- Lid of the sealed motor space in a robot's forearm; removed whenever the wrist is changed.
- Datum: rear end of the opening, x = 0; centreline z = 0; machined side face y = 0, outward positive (mm).
- Opening 288 × 73. The face round it runs from x = −20 to 296 and z = ±51.
- Fixing: M4 threads at x = −8, 116, 154 and 292, z = ±42.
- The lid stands 1 mm off the face on a foam gasket, 1.5 mm thick when free, which then pushes back with about 0.05 MPa.
- At x = 296 a fixed lip stands 4 mm high.
- Parts inside come within 0.4 mm of the face. At x = 124, z = 0 they leave 5 mm for the end of an M5 screw.
- The closed space is to be tested for leaks through an M5 port.
- Coolant mist, spatter; 2,000 a year.

Since parts inside nearly touch the face, the lid can't be dished inward. It is a flat sheet, laser-cut from 5052-H32, which resists coolant and adds little weight to the arm, and powder-coated.

- At 3 mm thick, on a 1 mm gap, its outside lies flush with the 4 mm lip. It ends 0.2 mm short of that lip.
- The foam alone can't hold that 1 mm gap: it resists each screw with only some 60 N, and a tightened M4 crushes it further. So a steel spacer 1 mm thick, 4.5 mm in bore and 7 mm outside, sits under each of the eight holes, glued to the lid after coating. The gasket's designer is asked to widen its eight screw holes to 7 mm, and to run the two by the lip out to the edge, where only 0.3 mm of foam would be left. At least 2 mm of foam still passes between each spacer and the opening.
- The longest span between screws is 138 mm. The gasket's push, about 0.6 N/mm, bows the edge there by some 0.2 mm, out of the foam's 0.5 mm squeeze. That is enough to seal on paper; the leak test must confirm it.
- The M5 test port is tapped straight into the sheet near the middle, at x = 124, z = 0, and closed by an M5 × 6 screw set in liquid gasket. Three millimetres give it nearly four turns. The screw reaches 2 mm past the face, where 5 mm are free; a 10 mm one would strike the parts inside.
- Plain Ø4.5 holes take the eight screws.

The model, in build123d:

```python
"""Forearm cover. The brief's datum lies at x = 184 here; y runs across the lid, and z points outward from its inner face."""

import math
from typing import NamedTuple
from build123d import *

PITCH = {3: 0.5, 4: 0.7, 5: 0.8, 6: 1, 8: 1.25, 10: 1.5, 12: 1.75}
TAP_DRILL = {3: 2.5, 4: 3.3, 5: 4.2, 6: 5, 8: 6.8, 10: 8.5, 12: 10.2}
CLEAR = {3: 3.4, 4: 4.5, 5: 5.5, 6: 6.6, 8: 9, 10: 11, 16: 18}
POINT, JIG_POINT = (math.tan(math.radians(90 - angle / 2)) for angle in (140, 118))  # cones of the mill's drills and the jigs'


def way(side):
    """The direction "+X" ... "-Z"."""
    return Vector(*((1 if side[0] == "+" else -1) * (axis == side[1]) for axis in "XYZ"))


def point(side, level, spot=(0, 0)):
    """level is the coordinate along the side's axis, spot the other two in their order."""
    k = "XYZ".index(side[-1])
    return Vector(*spot[:k], level, *spot[k:2])


def on(side, level, spot=(0, 0), turn=0):
    """A place whose z points to that side."""
    across = (0, 1, 0) if side[1] == "X" else (1, 0, 0)
    return Plane(point(side, level, spot), across, way(side)).location * Rot(0, 0, turn)


def grid(us, vs):
    return [(u, v) for u in us for v in vs]


def corner_arcs(corners):
    """For each corner (u, v) or (u, v, r) of a polygon: the point, or start, middle and end of its fillet."""
    out = []
    for before, here, after in zip([corners[-1], *corners], corners, [*corners[1:], corners[0]]):
        if len(here) == 2:
            out.append([here])
            continue
        tip = Vector(*here[:2])
        back, forth = ((Vector(*p[:2]) - tip).normalized() for p in (before, after))
        half = math.acos(back.dot(forth)) / 2
        leg, sag = here[2] / math.tan(half), here[2] / math.sin(half) - here[2]
        out.append([(p.X, p.Y) for p in (tip + back * leg, tip + (back + forth).normalized() * sag, tip + forth * leg)])
    return out


def polygon(axis, level, corners):
    """Sketch of a polygon with filleted corners across an axis."""
    runs = [[point(axis, level, p) for p in run] for run in corner_arcs(corners)]
    edges = []
    for run, following in zip(runs, [*runs[1:], runs[0]]):
        edges += [Edge.make_three_point_arc(*run)] if len(run) == 3 else []
        edges.append(Edge.make_line(run[-1], following[0]))
    return Face(Wire(edges))


def prism(axis, start, end, corners):
    return Solid.extrude(polygon(axis, start, corners), point(axis, end - start))


def spun(section, place=Location()):
    """A section of (radius, height) revolved about the z of a place."""
    return place * Solid.revolve(polygon("Y", 0, section), 360, Axis.Z)


def rod(diameter, z0, z1, place=Location()):
    return spun([(0, z0), (diameter / 2, z0), (diameter / 2, z1), (0, z1)], place)


def sunk(cut, steps):
    """The cutter's room at each spot, from steps of (radius, depth)."""
    section = [(0, -steps[0][1]), *((r, -depth) for r, depth in steps)]
    section += [(0, -steps[-1][1])] if steps[-1][0] else []
    return [spun(section, on(cut.side, cut.top, spot)) for spot in cut.spots]


class Tap(NamedTuple):
    """A metric tapped hole, drilled two pitches deeper. fine: its pitch, if that isn't the coarse one."""

    side: str
    spots: list
    m: int
    top: float
    depth: float
    fine: float = 0

    @property
    def pitch(self):
        return self.fine or PITCH[self.m]

    @property
    def core(self):
        return self.m - self.fine if self.fine else TAP_DRILL[self.m]

    @property
    def drilled(self):
        return self.depth + 2 * self.pitch

    def solids(self):
        r, core = self.m / 2, self.core / 2
        steps = [(r, 0), (r, self.depth), (core, self.depth), (core, self.drilled), (0, self.drilled + core * POINT)]
        return sunk(self, steps)


def machine(cuts):
    """Takes the features out of the part that is being built."""
    for cut in cuts:
        add(cut.solids(), mode=Mode.SUBTRACT)


class Flange(NamedTuple):
    """Stands in an anticlockwise outline for its edge a to b. Its own corners are (along that edge, out from the bend)."""

    a: tuple
    b: tuple
    angle: float
    corners: list
    holes: list = []

    @property
    def length(self):
        return math.dist(self.a, self.b)

    @property
    def heading(self):
        return math.degrees(math.atan2(self.b[1] - self.a[1], self.b[0] - self.a[0]))


class Sheet(NamedTuple):
    """holes: (u, v, diameter), or the corners of a window. The inside radius of each bend is the thickness."""

    thickness: float
    corners: list
    holes: list = []


def window(u0, v0, u1, v1, r):
    return [(u0, v0, r), (u1, v0, r), (u1, v1, r), (u0, v1, r)]


def punched(spots, diameter):
    return [(u, v, diameter) for u, v in spots]


def flipped(item):
    """A flange's corner, hole or further flange, seen from the side from which the first panel is drawn."""
    if isinstance(item, Flange):
        return item._replace(a=flipped(item.a), b=flipped(item.b))
    return [flipped(p) for p in item] if isinstance(item, list) else (item[0], -item[1], *item[2:])


def panel_of(flange, thickness):
    return Sheet(thickness, flipped([(0, 0), *flange.corners, (flange.length, 0)]), flipped(flange.holes))


def folded(sheet, place=Location()):
    """The panels and bends of a sheet piece; the first panel lies on z = 0."""
    t = sheet.thickness
    corners = [p for item in sheet.corners for p in (item[:2] if isinstance(item, Flange) else [item])]
    holes = [prism("Z", 0, t, h) if isinstance(h, list) else rod(h[2], 0, t, Pos(*h[:2])) for h in sheet.holes]
    panel = prism("Z", 0, t, corners)
    solids = [place * (panel.cut(*holes) if holes else panel)]
    for flange in (item for item in sheet.corners if isinstance(item, Flange)):
        root = place * Pos(*flange.a) * Rot(0, 0, flange.heading)
        height, sense = (2 * t, -1) if flange.angle > 0 else (-t, 1)
        edge = polygon("Y", 0, [(0, 0), (flange.length, 0), (flange.length, t), (0, t)])
        solids.append(root * Solid.revolve(edge, abs(flange.angle), Axis((0, 0, height), (sense, 0, 0))))
        solids += folded(panel_of(flange, t), root * Pos(0, 0, height) * Rot(-flange.angle, 0, 0) * Pos(0, 0, -height))
    return solids


BOX_REAR = 164
FOREARM_END = 472
MOTOR_PLATE = 8
FOREARM_COVER_SCREWS = grid((176, 300, 338, FOREARM_END + MOTOR_PLATE / 2), (-42, 42))  # the last pair lies beyond the opening, 4 mm short of the lip
THICK = 3
FOREARM_COVER = Sheet(THICK, window(BOX_REAR + 3, -49, FOREARM_END + MOTOR_PLATE - 0.2, 49, 3), punched(FOREARM_COVER_SCREWS, CLEAR[4]))
TEST_PORT = (308, 0)  # the closed bay is tried for leaks here
FOREARM_COVER_CUTS = [Tap("+Z", [TEST_PORT], 5, THICK, 6)]
BAY_GAP, SPACER_D = 1, 7  # a steel spacer at each screw holds the gap; it is glued on, and drawn as one with the sheet
SPACER = [(CLEAR[4] / 2, -BAY_GAP), (SPACER_D / 2, -BAY_GAP), (SPACER_D / 2, 0), (CLEAR[4] / 2, 0)]
sheet = FOREARM_COVER
cuts = FOREARM_COVER_CUTS

with BuildPart() as piece:
    add(folded(sheet))
    add([spun(SPACER, Pos(*spot)) for spot in FOREARM_COVER_SCREWS])
    machine(cuts)

result = piece.part
```
